We need the frame of a pocket chain breaker, 50,000 a year. One hand holds it while a screw pushes a rivet out of the chain.

Heights are from the face the chain lies on, upwards along the screw's axis. The screw is 3/8-24 UNF. At full stroke its thread spans +15 to +31 and its 12.7 mm head must stop at +35.5. A hexagon 8.1 mm over corners then hangs down to +12.5, and a 3.3 mm tip to -0.5.

Chain: rollers 7.7 mm, 2.4 mm between inner plates, plates 1.1 mm, inner plate ends 8.7 mm, rivets 3.6 x 7.3 mm. It enters from the front as a closed loop, and the rivet must lie on the axis. A second station holds the near inner plate, with the far side free, against 1 kN.

The rivet thrust is 4 kN without lasting bend. Room: 65 mm behind the axis, 15 mm thick, 50 mm high. It lives in a damp saddle bag, so keep it light.

The closed loop forces an open front, so a single spine carries 4 kN in bending. It is 7.4 mm deep and its front sees about 570 MPa under the barrel, which calls for 42CrMo4 at about 42 HRC. Investment casting forms the forks, slot and grip in one piece; nickel plating keeps rust off.

The lower fork spans +2.4 to +3.8, above the 2.2 mm of far plates and inside the 2.4 mm gap. Its 8 mm seat ends 3.85 mm behind the axis, which centres a 7.7 mm roller. The anvil's 4.2 mm slot passes the rivet.

The upper fork, 2.1 mm thick, ends at +12.1, 0.4 mm under the hexagon. Seat edges stay square, because a plate end overlaps the prong by only 0.35 mm.

The barrel runs from +18.5 to +35.5, where the head stops. It is tapped before hardening, in a jig that locates on the seats. The grip is a loop; its window saves about 17 g.

The model, in FreeCAD:

```python
"""Body. The screw's axis is z and the open front is -y. z = 0 is the anvil's underside: the face the chain lies on, from which the brief counts heights, is z = 8."""

import math
import FreeCAD as App
import Part
from FreeCAD import Vector

ROLLER_D = 7.7
BODY_W, BODY_H, EDGE_R, ROOT_R = 12.6, 43.5, 0.5, 0.8
BARREL_AF, BARREL_FLAT, BARREL_Z, MOUTH_D = 13.5, 7.5, 26.5, 10.3
CHEEK_Y, FLANK_R = -2.5, 4
FLANK_YS = (1, 3.5, 5.5, 4.5, 2, 1, 1)  # where the sides begin to taper, anvil to barrel: the spine swells behind the forks
SPINE_Y, SPINE_T, SHOULDER_Z = 13, 3.6, 32  # the spine's back
JAW_Y, THROAT_Y, THROAT_R = -2.5, 5.6, 1.5
ANVIL_H, SLOT_W = 8, 4.2  # the slot passes the ISO 9633 rivet
LOWER_FORK_Z, LOWER_FORK_T = 10.4, 1.4  # locates: as cast, it passes the far plates of a wide chain; the narrowest chains spring it until the anvil takes the thrust
UPPER_FORK_Z, UPPER_FORK_T = 18, 2.1  # bears the near inner plate when a stiff link is freed
SEAT_W = 8  # as cast and plated, it seats the ISO 9633 roller, 7.8 at most
GRIP_T, GRIP_H, GRIP_Y, GRIP_R, LIMB_W = 4.2, 30, 52.5, 8.2, 4.6
WINDOW_Y, WINDOW_R, GUSSET_Z = 15.7, 4.5, 40
THREAD_D = 9.525
SEAT_Y = (ROLLER_D - SEAT_W) / 2  # a roller that is pushed home lies on the screw's axis
GRIP_SPAN = math.hypot(GRIP_H / 2, GRIP_Y - SPINE_Y)
GRIP_TAPER = math.asin(GRIP_H / 2 / GRIP_SPAN) - math.asin(GRIP_R / GRIP_SPAN)


def merged(shape):
    """The shape, with faces and edges that continue each other made one."""
    tool = Part.ShapeUpgrade.UnifySameDomain(shape, True, True, True)
    tool.build()
    return tool.shape()


def creases(part):
    """The edges at which two faces meet at an angle."""
    edges = []
    for edge in part.Edges:
        middle = edge.valueAt(edge.getParameterByLength(edge.Length / 2))
        a, b = [face.normalAt(*face.Surface.parameter(middle)) for face in part.ancestorsOfType(edge, Part.Face)]
        if math.degrees(a.getAngle(b)) > 10:
            edges.append(edge)
    return edges


def edges_along_x(part):
    return [edge for edge in part.Edges if abs(edge.tangentAt(edge.FirstParameter).x) > 0.999]


def rounded_polygon(points, radius, corners):
    """A closed polygon, filleted at the given corners."""
    stops = []
    for i, point in enumerate(points):
        if point not in corners:
            stops.append([point])
            continue
        back = (points[i - 1] - point).normalize()
        ahead = (points[(i + 1) % len(points)] - point).normalize()
        half = back.getAngle(ahead) / 2
        reach = radius / math.tan(half)
        middle = point + (back + ahead).normalize() * (radius / math.sin(half) - radius)
        stops.append([point + back * reach, middle, point + ahead * reach])

    edges = []
    for stop, following in zip(stops, stops[1:] + stops[:1]):
        if len(stop) == 3:
            edges.append(Part.Arc(*stop).toShape())
        edges.append(Part.LineSegment(stop[-1], following[0]).toShape())
    return Part.Wire(edges)


def open_slot(width, end_y, z, height):
    """A slot that is open to the front; its round end is centred on end_y."""
    r, front = width / 2, -BARREL_AF
    a, b = Vector(r, front, z), Vector(r, end_y, z)
    c, d = Vector(-r, end_y, z), Vector(-r, front, z)
    outline = Part.Wire([
        Part.LineSegment(a, b).toShape(),
        Part.Arc(b, Vector(0, end_y + r, z), c).toShape(),
        Part.LineSegment(c, d).toShape(),
        Part.LineSegment(d, a).toShape(),
    ])
    return Part.Face(outline).extrude(Vector(0, 0, height))


def loop_outline(inset, root_y):
    """The grip's tapered outline, inset all round, from root_y to its round end."""
    mid, r = GRIP_H / 2, GRIP_R - inset
    root = r / math.cos(GRIP_TAPER) + (GRIP_Y - root_y) * math.tan(GRIP_TAPER)
    y, z = GRIP_Y + r * math.sin(GRIP_TAPER), r * math.cos(GRIP_TAPER)
    x = -GRIP_T / 2
    top, bottom = Vector(x, y, mid + z), Vector(x, y, mid - z)
    root_top, root_bottom = Vector(x, root_y, mid + root), Vector(x, root_y, mid - root)
    return Part.Wire([
        Part.LineSegment(top, root_top).toShape(),
        Part.LineSegment(root_top, root_bottom).toShape(),
        Part.LineSegment(root_bottom, bottom).toShape(),
        Part.Arc(bottom, Vector(x, GRIP_Y + r, mid), top).toShape(),
    ])


def grip():
    across = Vector(GRIP_T, 0, 0)
    corners = [(THROAT_Y + EDGE_R, 0), (SPINE_Y, 0), (SPINE_Y, GRIP_H), (THROAT_Y + EDGE_R, GUSSET_Z)]
    points = [Vector(-GRIP_T / 2, y, z) for y, z in corners]
    gusset = Part.Face(Part.makePolygon(points + points[:1])).extrude(across)

    window = Part.Face(loop_outline(LIMB_W, WINDOW_Y)).extrude(across)
    root_edges = [edge for edge in edges_along_x(window) if edge.CenterOfMass.y < WINDOW_Y + EDGE_R]
    window = window.makeFillet(WINDOW_R, root_edges)

    loop = merged(Part.Face(loop_outline(0, SPINE_Y)).extrude(across).fuse(gusset).cut(window))
    rims = [edge for edge in loop.Edges if abs(abs(edge.CenterOfMass.x) - GRIP_T / 2) < 1e-5]
    return loop.makeFillet(EDGE_R, rims)


def make_casting():
    flat, lower_top, upper_top = BARREL_AF / 2, LOWER_FORK_Z + LOWER_FORK_T, UPPER_FORK_Z + UPPER_FORK_T

    # frame: half a hexagon in front, tapering to the grip behind
    plans = []
    for k, flank_y in enumerate(FLANK_YS):
        z = k * BODY_H / (len(FLANK_YS) - 1)
        side = [(BARREL_FLAT / 2, -flat), (BODY_W / 2, CHEEK_Y), (BODY_W / 2, flank_y), (SPINE_T / 2, SPINE_Y)]
        points = [Vector(x, y, z) for x, y in side + [(-x, y) for x, y in reversed(side)]]
        cheeks_and_flanks = [p for p in points if CHEEK_Y - EDGE_R < p.y < SPINE_Y - EDGE_R]
        plans.append(rounded_polygon(points, FLANK_R, cheeks_and_flanks))
    frame = merged(Part.makeLoft(plans, True, False, False, 8))

    # anvil, two forks and barrel, with three throats between them
    corners = [
        (JAW_Y, 0), (SPINE_Y, 0), (SPINE_Y, GRIP_H - EDGE_R), (flat, SHOULDER_Z), (flat, BODY_H),
        (-BARREL_AF, BODY_H), (-BARREL_AF, BARREL_Z), (JAW_Y, BARREL_Z),
    ]
    points = [Vector(-BODY_W, y, z) for y, z in corners]
    profile = Part.Face(Part.makePolygon(points + points[:1])).extrude(Vector(2 * BODY_W, 0, 0))
    for low, high, radius in ((ANVIL_H, LOWER_FORK_Z, ROOT_R), (lower_top, UPPER_FORK_Z, THROAT_R), (upper_top, BARREL_Z, THROAT_R)):
        throat = Part.makeBox(2 * BODY_W, 2 * BARREL_AF, high - low, Vector(-BODY_W, THROAT_Y - 2 * BARREL_AF, low))
        profile = profile.cut(throat.makeFillet(radius, edges_along_x(throat)))
    casting = merged(frame.common(merged(profile)))

    # rivet slot, open to the front
    casting = merged(casting.cut(open_slot(SLOT_W, 0, 0, ANVIL_H)))
    casting = casting.makeFillet(EDGE_R, creases(casting))

    # roller seats: their edges stay square, so that the end of an inner plate bears on both prongs
    seats = open_slot(SEAT_W, SEAT_Y, LOWER_FORK_Z, upper_top - LOWER_FORK_Z)
    return merged(merged(casting.cut(seats)).fuse(grip()))


bore = Part.makeCylinder(THREAD_D / 2, BODY_H - BARREL_Z + ROOT_R, Vector(0, 0, BARREL_Z - ROOT_R))
mouth = Part.makeCone(0, MOUTH_D / 2, MOUTH_D / 2, Vector(0, 0, BODY_H - MOUTH_D / 2))
result = merged(make_casting().cut(bore.fuse(mouth)))
Part.show(result)
```
